- Pivot pin for the clearing blade and cylinders of a tracked robot; six per machine, 180 a year.
- It fills 40 mm reamed holes through a stack 116 mm thick. Datum: the outer face of the stack on the side where it goes in.
- Heaviest place: a cylinder eye 64 mm wide between two 25 mm plates 66 mm apart, loaded with 115 kN.
- A forked plate, 6 mm thick with an opening of 22.8 mm, is bolted to the datum face and must stop the pin from turning and from sliding out.
- The joint is greased from outside through an M8 nipple; grease must come out at mid-stack.
- Mud, water and long storage outdoors.
- The far end must not stand out of the stack.

Bending governs. Half the load, 57.5 kN, acts at the middle of each plate, and the eye spreads it back: 57.5 × (45.5 − 16) = 1.7 kN·m. With the grease holes at mid-length that is about 300 MPa, too near the yield of plain structural steel. I use 42CrMo4, zinc plated.

The pin is turned to 39.92 mm for an easy fit. It ends 1.5 mm inside the far face, with a tapered lead so that it finds the second plate. A 12 mm head end stands out of the datum face. Two milled flats there leave a neck of 22 mm, 6.6 mm wide, and the fork drops into it. One plate then stops both movements, and the pin needs no larger head, so it is turned from bar of nearly its own size.

The neck is 0.6 mm wider than the fork is thick, so the pin can slide in by 0.6 mm. With only 0.5 mm to spare, the far end would then stand out by 0.1 mm. So it lies 114.5 mm from the datum face, and stays at least 0.9 mm inside.

A 6.8 mm way runs in from the nipple's thread to a 3 mm cross hole at 58 mm, half the stack.

The model, in FreeCAD:

```python
"""Short pin."""

import FreeCAD as App
import Part
from FreeCAD import Vector

PIN_D = 40
RUN_FIT = 0.08
PIN_NECK, PIN_HEAD, LEAD_IN, GREASE_WAY = 22, 12, 1, 6.8
SHORT_GRIP = 116
PIN_SLOT = 6.6


def turned(profile):
    """A round piece from its half section, as (radius, z)."""
    points = [Vector(x, 0, z) for x, z in profile]
    face = Part.Face(Part.makePolygon(points + points[:1]))
    return face.revolve(Vector(0, 0, 0), Vector(0, 0, 1), 360)


def pin_profile(d, grip, stock=0):
    """Its far end lies 1.5 inside the stack, as the fork lets the pin slide in by 0.6."""
    r = (d - RUN_FIT) / 2
    return [(0, 1.5 - grip), (r - LEAD_IN, 1.5 - grip), (r + stock, 3.5 + 2 * stock - grip), (r + stock, PIN_HEAD - LEAD_IN - stock), (r - LEAD_IN, PIN_HEAD), (0, PIN_HEAD)]


def grease_outlet(grip):
    return -min(grip / 2, 62)


d = PIN_D
grip = SHORT_GRIP

p = turned(pin_profile(d, grip))

slot = Part.makeBox(2 * d, d - PIN_NECK / 2, PIN_SLOT, Vector(-d, PIN_NECK / 2, 0))
slot = slot.makeFillet(0.5, slot.Edges)
p = p.cut(slot)
p = p.cut(slot.mirror(Vector(0, 0, 0), Vector(0, 1, 0)))

z, r = grease_outlet(grip), GREASE_WAY / 2
p = p.cut(turned([(0, z - 3.9), (r, z - 2.7), (r, 0), (4, 0), (4, PIN_HEAD), (0, PIN_HEAD)]))  # grease way
p = p.cut(Part.makeCylinder(3 / 2, d, Vector(0, 0, z), Vector(0, 1, 0)))

result = p
Part.show(result)
```
